Neighbouring AA cells in a radio lie side by side, 15 mm between axes, pointing opposite ways, and this piece joins the plus end of one to the minus end of the next. It slides into a slot at the end of the plastic battery bay, 27.2 mm wide and 0.7 deep, open toward the battery door and with lips 1.4 mm wide over both its side edges. The bay's floor is 7.15 mm from the cells' axes and 2 mm thick, with a hole of 4.6 by 1.2 mm midway between the cells. On the minus side a coil spring, 4.4 mm inside, is soldered on and presses with up to 6 N. The current is about 0.2 A. With three in each set, 150,000 are needed a year, and they must not fall out or tarnish in a kitchen.

The slot backs the plate, so it needn't spring, and plain DC01 strip 0.5 mm thick is enough. It is stamped in a progressive die and nickel plated against tarnish.

The plate is 27 mm wide, spanning both cells, and 13.5 mm high. Each cell's axis has a raised pip 0.8 mm high. One meets the plus cap at a definite point. The other, 4.2 mm at its foot, centres the 4.4 mm spring for soldering.

A tag 4 mm wide passes through the hole in the floor and is bent 45 degrees beneath it, so the contact can't slide back out when cells are changed. A 1.6 mm hole in the tag guides the strip through the die. The tag's tip has corners rounded by 1 mm, so that it finds its hole; the plate's two corners nearest the door are rounded too.

CAD program (CadQuery, mm):

```python
"""Link contact."""

from math import radians
import cadquery as cq

BAY_WALL = 2
CELL_PITCH = 15
CELL_D = 14.3
CONTACT_W = 12
CONTACT_H = 13.5
CONTACT_T = 0.5
CONTACT_R = 1
PIP_D = 2.6
PIP_H = 0.8
TAG_W = 4
TAG_L = 7
TAG_EYE = 1.6
TAG_FOLD = 45
TAG_EYE_Y, TAG_BEND_Y, TAG_ARC = CELL_D / 2 + TAG_L - TAG_W / 2, CELL_D / 2 + BAY_WALL - 0.9, 1.5 * CONTACT_T * radians(TAG_FOLD)
LINK_PIPS = (-CELL_PITCH / 2, CELL_PITCH / 2)


def contact(pips):
    """A flat plate with a tag, and a pip for each cell; y runs from the cell's axis toward the bay's floor."""
    width = CONTACT_W + max(pips) - min(pips)
    tag = (
        cq.Workplane("XY")
        .center(0, CELL_D / 2 + TAG_L / 2)
        .rect(TAG_W, TAG_L)
        .extrude(CONTACT_T)
    )
    cones = cq.Workplane("XY").pushPoints([(x, 0) for x in pips]).eachpoint(
        cq.Solid.makeCone(PIP_D / 2 + PIP_H, PIP_D / 2, PIP_H)
    )
    return (
        cq.Workplane("XY")
        .moveTo(0, CELL_D / 2 - CONTACT_H / 2)
        .rect(width, CONTACT_H)
        .extrude(CONTACT_T)
        .union(tag)
        .edges("|Z and (<Y or >Y)")
        .fillet(CONTACT_R)
        .moveTo(0, TAG_EYE_Y)
        .circle(TAG_EYE / 2)
        .cutThruAll()  # takes the die's pilot
        .union(cones.translate((0, 0, CONTACT_T)))
        .cut(cones)
    )


flat = contact(LINK_PIPS)

plate = flat.copyWorkplane(cq.Workplane("XZ", origin=(0, TAG_BEND_Y, 0))).split(keepTop=True)

bend = (
    cq.Workplane("XZ", origin=(0, TAG_BEND_Y, 0))
    .center(0, CONTACT_T / 2)
    .rect(TAG_W, CONTACT_T)
    .revolve(TAG_FOLD, (0, 1.5 * CONTACT_T), (1, 1.5 * CONTACT_T))
)

# takes a tag's end from flat to bent
tag_end = (
    flat.copyWorkplane(cq.Workplane("XZ", origin=(0, TAG_BEND_Y + TAG_ARC, 0)))
    .split(keepBottom=True)
    .translate((0, -TAG_ARC, 0))
    .rotate((0, TAG_BEND_Y, 2 * CONTACT_T), (1, TAG_BEND_Y, 2 * CONTACT_T), TAG_FOLD)
)

result = plate.union(bend).union(tag_end)
```
